We need the front closure of a slide's channel-shaped base; it also steadies the free end of the screw. Heights are from the base's underside, lengths from its front end face.

- Base: 65 wide, 37.5 high; channel 35 wide, floor at 6. M3 threads at ±27.5, height 7.5, and ±24, height 32.5.
- Screw axis at height 28. Its bearing, 15 outside and 5 wide, sits from 0.8 to 5.8 ahead and must be free to move lengthwise.
- Urethane stop ring, 18 outside, 12 inside, from 8.5 behind to 0.5 ahead. A crash puts 850 N on it, and then screw heads at ±3.5, height 12, come to 1.9 behind.
- Cover strip, 35 wide, underside at 42; M2.5 screws at ±11.5, 4 ahead.
- The moving table clears height 45, its side skirts 39.5 beyond ±27.5. A moving plate comes back to 9 ahead.

Dry chips about; 1,000 a year.

The cover joins three things at different heights: base, screw and strip. I mill it from 6061 plate and anodise it. The nose and the bearing's bore are cut in one set-up, so the channel's sides place the bearing across the base.

The plate is 8 mm thick, which leaves 1 mm to the moving plate. Its sides stop at 37.5 mm, 2 mm under the table's skirts, while the middle rises to 42 mm to carry the strip. The nose is 2 mm long and 34.96 wide.

The 15 mm bore runs through from the front, so the bearing can float as the screw warms. From behind, the stop ring goes past a 17.4 mm lip into a 17.8 mm groove. The ledge round the bore is only 1.4 mm wide. Alone it would leave the inner 45% of the ring's face bare, 0.3 mm from the bearing, which could take up to 380 N of the 850 in a hard crash. So a steel washer 0.5 mm thick, 12 mm inside and 17.3 mm outside, goes in past the lip before the ring. It carries the inner part over to the ledge, and bends by less than 0.05 mm. I ask the ring's designer for a ring 8.5 mm long at this end instead of 9, so that washer and ring together fill the same place and the table stops where it should. The shorter ring is up to 6% stiffer, which raises the 850 N by 3% at most. A pocket 1.5 mm deep keeps the screw heads from striking the nose.

The model, in FreeCAD:

```python
"""End cover."""

import math
import FreeCAD as App
import Part
from FreeCAD import Vector

STROKE, OVERTRAVEL = 150, 2
WIDTH = 65
AXIS_Y = 28
LEAD_IN = 0.3  # chamfer at the mouths of holes
PILOT_PLAY = 0.04  # comes off every spigot and nose
BASE_L, BASE_H = 232, 37.5
CHANNEL_W, FLOOR_T = 35, 6
STRIP_Y = 42
STRIP_W = CHANNEL_W
STRIP_SCREW_X, STRIP_ZS = 11.5, (3, 236)  # lengths from the base's rear end; the second is in this cover
BALL_Y = 12
BLOCK_AT = 19.5
BLOCK_L = 47
CAP_SCREW_X = 3.5
HEAD_ROOM_W, HEAD_ROOM_DEEP = 6, 1.5  # in the nose, for the screw heads that reach it in a crash
NUT_FLANGE_T = 5
FRONT_D = 15
BUMPER_L = 8.5
WASHER_T = 0.5  # steel, between ledge and stop ring: it keeps the ring off the bearing
BUMPER_LIP_D = 17.4
BUMPER_GROOVE_D = 17.8
BUMPER_GROOVE_W = 1.5
FRONT_BUMPER_AT = BLOCK_AT + BLOCK_L + NUT_FLANGE_T + STROKE + OVERTRAVEL
NOSE_W = CHANNEL_W - PILOT_PLAY
END_COVER_T, END_NOSE_L, END_NOSE_H, END_SHOULDER_R = 8, 2, 33, 7
END_SCREW_PLACES = ((27.5, 7.5), (24, 32.5))
TABLE_CORNER = 1
PITCH = {2.5: 0.45, 3: 0.5, 4: 0.7, 5: 0.8, 6: 1}
CLEARANCE = {2.5: 2.9, 3: 3.4, 4: 4.5, 5: 5.5, 6: 6.6}
COUNTERBORE = {3: 6, 4: 7.5, 5: 9.5, 6: 11}
DOWN = Vector(0, -1, 0)
AHEAD = Vector(0, 0, 1)
BACK = Vector(0, 0, -1)
BOTH = (-1, 1)

END_SCREWS = [(i * x, y) for i in BOTH for x, y in END_SCREW_PLACES]
END_COVER_CLEAR = [Vector(x, y, END_COVER_T) for x, y in END_SCREWS]
END_STRIP_TAPS = [Vector(i * STRIP_SCREW_X, STRIP_Y, STRIP_ZS[1] - BASE_L) for i in BOTH]


def bore(part, d, mouth, way, depth, lead_in=0):
    """Cuts a bore from its mouth."""
    part = part.cut(Part.makeCylinder(d / 2, depth, mouth, way))
    if lead_in:
        part = part.cut(Part.makeCone(d / 2 + lead_in, d / 2, lead_in, mouth, way))
    return part


def bumper_seat(part, mouth, floor, y=0):
    part = bore(part, BUMPER_LIP_D, Vector(0, y, mouth), AHEAD, floor - mouth, LEAD_IN)
    return bore(part, BUMPER_GROOVE_D, Vector(0, y, floor), BACK, BUMPER_GROOVE_W)


def rim(part, z):
    """The outer edges of the faces that lie at height z."""
    return [e for e in part.Edges if abs(e.CenterOfMass.z - z) < 0.01]


def outline(points, radius):
    """A polygon; a third number at a point is that corner's own radius."""
    arcs = []
    for i, p in enumerate(points):
        corner = Vector(p[0], p[1], 0)
        last, following = points[i - 1], points[(i + 1) % len(points)]
        before = (Vector(last[0], last[1], 0) - corner).normalize()
        after = (Vector(following[0], following[1], 0) - corner).normalize()
        r = p[2] if len(p) > 2 else radius
        half_angle = before.getAngle(after) / 2
        reach = r / math.tan(half_angle)
        middle = corner + (before + after).normalize() * (r / math.sin(half_angle) - r)
        arcs.append((corner + before * reach, middle, corner + after * reach))
    edges = []
    for i, arc in enumerate(arcs):
        edges.append(Part.Arc(*arc).toShape())
        edges.append(Part.LineSegment(arc[2], arcs[(i + 1) % len(arcs)][0]).toShape())
    return Part.Face(Part.Wire(edges))


def mirrored(half):
    return half + [(-p[0], *p[1:]) for p in reversed(half)]


def head_room(y, face=0):
    """The pocket in the nose into which the moving screw heads dip in a crash."""
    x, r = CAP_SCREW_X, HEAD_ROOM_W / 2
    a, b = Vector(-x, y - r, face), Vector(x, y - r, face)
    c, d = Vector(x, y + r, face), Vector(-x, y + r, face)
    return Part.Face(Part.Wire([
        Part.LineSegment(a, b).toShape(),
        Part.Arc(b, Vector(x + r, y, face), c).toShape(),
        Part.LineSegment(c, d).toShape(),
        Part.Arc(d, Vector(-x - r, y, face), a).toShape(),
    ]))


def end_cover_outline():
    """As high as the base under the table's skirts; its middle rises to carry the cover strip."""
    foot = STRIP_W / 2 + STRIP_Y - BASE_H
    return outline(mirrored([(WIDTH / 2, 0), (WIDTH / 2, BASE_H), (foot, BASE_H, END_SHOULDER_R), (STRIP_W / 2, STRIP_Y)]), TABLE_CORNER)


def end_nose_outline():
    return outline(mirrored([(NOSE_W / 2, FLOOR_T), (NOSE_W / 2, FLOOR_T + END_NOSE_H)]), TABLE_CORNER)


cover = end_cover_outline().extrude(AHEAD * END_COVER_T)
cover = cover.fuse(end_nose_outline().extrude(BACK * END_NOSE_L)).removeSplitter()
cover = cover.makeChamfer(LEAD_IN, rim(cover, -END_NOSE_L) + rim(cover, END_COVER_T))
cover = bore(cover, FRONT_D, Vector(0, AXIS_Y, END_COVER_T), BACK, END_COVER_T, LEAD_IN)
cover = bumper_seat(cover, -END_NOSE_L, FRONT_BUMPER_AT + BUMPER_L + WASHER_T - BASE_L, AXIS_Y)
cover = cover.cut(head_room(BALL_Y, -END_NOSE_L).extrude(AHEAD * HEAD_ROOM_DEEP))

# M3 screws, counterbored
for m in END_COVER_CLEAR:
    cover = bore(cover, CLEARANCE[3], m, BACK, END_COVER_T)
    cover = bore(cover, COUNTERBORE[3], m, BACK, 3.5, LEAD_IN)

# M2.5 threads, with the tap drill running on below
for m in END_STRIP_TAPS:
    cover = bore(cover, 2.5, m, DOWN, 5, LEAD_IN)
    cover = bore(cover, 2.5 - PITCH[2.5], m, DOWN, 5 + 3 * PITCH[2.5])

result = cover.removeSplitter()
Part.show(result)
```
